Background: a spring balancer helps a robot's shoulder. Its barrel tilts on two trunnions, and this part carries the right-hand one on the robot's frame. 1,500 are needed a year.

Datum: trunnion axis, at the barrel's middle plane.

- Journal: 55 mm across, 200 to 223 mm outboard; seal track 70 mm across, 183 to 200 mm.
- Bought parts to house: ball bearing 55 × 100 × 21, its inner side at 200 mm; seal 70 × 100 × 10; end cap 100 × 10.
- Frame pad: 236 mm below, 18 to 182 mm forward, 51 to 119 mm outboard.
- The pad has four holes for M16 screws from below, 34 and 166 mm forward, 68 and 102 mm outboard. Two 8 mm dowels stand 8 mm proud, 63 and 137 mm forward, 85 mm outboard.
- The barrel, 356 mm across, must swing freely from 7° nose down to 34° nose up.
- Load: 18 kN forward along the barrel, at either end of the swing.

The pad lies under the barrel and the bearing lies outside it, so the arm has to lean out by more than 100 mm on its way up. That shape, with a bearing boss on top, suits a casting. Ductile iron takes the bearing seat and the M16 threads directly.

With the barrel 34° nose up, the pull is 15 kN forward at 236 mm and 10 kN upward at the rear. Together they try to lift the rear screws with about 18 kN each. The bearing's 126 mm overhang adds 19 kN to the outer one, which M16 still carries. The neck is 170 mm long where it leaves the foot, about as long as the 164 mm foot, so the pull runs straight down to both rows of screws. It tapers to 116 mm at the boss.

The inner face stands 188 mm out, 10 mm clear of the barrel. From there one 33 mm deep bore takes seal and bearing up to a shoulder, and the cap has its own seat outside. In the sole, one dowel enters a round hole and the other a slot, so their spacing needn't be exact.

CAD program (CadQuery, mm):

```python
"""Right cradle arm, drawn where it stands on the robot: x forward, y to the robot's left, z up.

The trunnion axis meets the barrel's middle plane at (-330, -185, 625). Outboard is toward -y.
"""

import math
import cadquery as cq


def grid(us, vs):
    return [(u, v) for u in us for v in vs]


def oblong(level, u0, u1, v0, v1, r):
    m = r * (1 - math.sqrt(0.5))
    return (
        cq.Workplane("XY", origin=(0, 0, level))
        .moveTo(u0, v0 + r)
        .threePointArc((u0 + m, v0 + m), (u0 + r, v0))
        .lineTo(u1 - r, v0)
        .threePointArc((u1 - m, v0 + m), (u1, v0 + r))
        .lineTo(u1, v1 - r)
        .threePointArc((u1 - m, v1 - m), (u1 - r, v1))
        .lineTo(u0 + r, v1)
        .threePointArc((u0 + m, v1 - m), (u0, v1 - r))
        .close()
    )


STOCK = 4
LEAD_IN = 0.8
PLAY = 0.04
RING_FIT = 0.03
DOWEL = (8, 20)
SLOT_ROOM, SLOT_DEPTH = 1, 9  # a clocking slot: room at each end of its dowel, and depth
PITCH = {16: 2}


def tap_drill(d):
    return round(d - PITCH[d] + 0.001, 1)


def seat(bearing):
    """The bore that grips a bearing's outer ring."""
    return bearing[1] - RING_FIT


CRADLE_BEARING = (55, 100, 21)
END_CAP = (100, 10)


def clocking_slot(level, spot, centre=(0, 0), d=DOWEL[0], depth=SLOT_DEPTH):
    """A spigot or a first dowel centres a joint. The slot for the dowel that clocks it points at that centre"""
    angle = math.degrees(math.atan2(spot[1] - centre[1], spot[0] - centre[0]))
    return (
        cq.Workplane("XY", origin=(*spot, level - 1))
        .slot2D(2 * SLOT_ROOM + d + PLAY, d + PLAY, angle)
        .extrude(depth + 1)
    )


TRUNNION, BALANCER_Y, CRADLE_SEAT, CRADLE_HALF = (-330, 625), -185, 389, 188
CRADLE_FOOT = (-312, -148, -304, -236)
CRADLE_SOLE = 24
JOURNAL_START = CRADLE_HALF + 12
CRADLE_THICK = 60

x0, x1, y0, y1 = CRADLE_FOOT
cradle_spots = grid((x0 + 16, x1 - 16), (y0 + 17, y1 - 17))
cradle_dowels = grid((x0 + 45, x1 - 45), [(y0 + y1) / 2])

RIGHT_CRADLE = [
    oblong(CRADLE_SEAT + 10, x0 + 2, x1 - 2, y0 + 2, y1 - 2, 12),
    oblong(425, -322, -152, -336, -274, 14),
    oblong(470, -354, -184, -400, -338, 14),
    oblong(535, -380, -244, -425, -369, 14),
    oblong(TRUNNION[1], -388, -272, -430, -376, 14),
]

face = BALANCER_Y - CRADLE_HALF
outer = face - CRADLE_THICK

# casting
arm = cq.Workplane(obj=cq.Solid.makeLoft([section.val() for section in RIGHT_CRADLE]))
hub = (
    cq.Workplane("XZ", origin=(TRUNNION[0], face + STOCK, TRUNNION[1]))
    .circle(63)
    .extrude(CRADLE_THICK + STOCK)
    .faces("<Y")
    .edges()
    .fillet(6)
)
foot = oblong(CRADLE_SEAT - STOCK, x0, x1, y0, y1, 14).extrude(STOCK + CRADLE_SOLE + 2)
casting = arm.union(hub).union(foot)

# inner face and sole
inner_face = (
    cq.Workplane("XZ", origin=(TRUNNION[0], face + STOCK + 1, TRUNNION[1]))
    .circle(128 / 2)
    .extrude(STOCK + 1)
)
sole = oblong(CRADLE_SEAT - STOCK - 1, x0 - 4, x1 + 4, y0 - 4, y1 + 4, 18).extrude(STOCK + 1)

# bearing seat, cored bore and cap seat
r_seat = seat(CRADLE_BEARING) / 2
r_core = (CRADLE_BEARING[1] - 10) / 2
r_cap = END_CAP[0] / 2
seat_end = face - (JOURNAL_START - CRADLE_HALF + CRADLE_BEARING[2])
cap_end = outer + END_CAP[1]
bore = (
    cq.Workplane("XY", origin=(TRUNNION[0], 0, TRUNNION[1]))
    .polyline([
        (0, face),
        (r_seat + LEAD_IN, face),
        (r_seat, face - LEAD_IN),
        (r_seat, seat_end),
        (r_core, seat_end),
        (r_core, cap_end),
        (r_cap, cap_end),
        (r_cap, outer + LEAD_IN),
        (r_cap + LEAD_IN, outer),
        (0, outer),
    ])
    .close()
    .revolve(360, (0, 0), (0, 1))
)

# dowels and screws
sole_plane = cq.Workplane("XY", origin=(0, 0, CRADLE_SEAT))
dowel_hole = sole_plane.pushPoints(cradle_dowels[:1]).circle(DOWEL[0] / 2).extrude(SLOT_DEPTH)
dowel_slot = clocking_slot(CRADLE_SEAT, cradle_dowels[1], cradle_dowels[0])
threads = sole_plane.pushPoints(cradle_spots).circle(16 / 2).extrude(CRADLE_SOLE + 6)
drilled = (
    sole_plane.pushPoints(cradle_spots)
    .circle(tap_drill(16) / 2)
    .extrude(CRADLE_SOLE + 6 + 2 * PITCH[16])
)

# Faces first, then seats and bores, then holes.
result = (
    casting
    .cut(inner_face)
    .cut(sole)
    .cut(bore)
    .cut(dowel_hole)
    .cut(dowel_slot)
    .cut(threads)
    .cut(drilled)
)
```
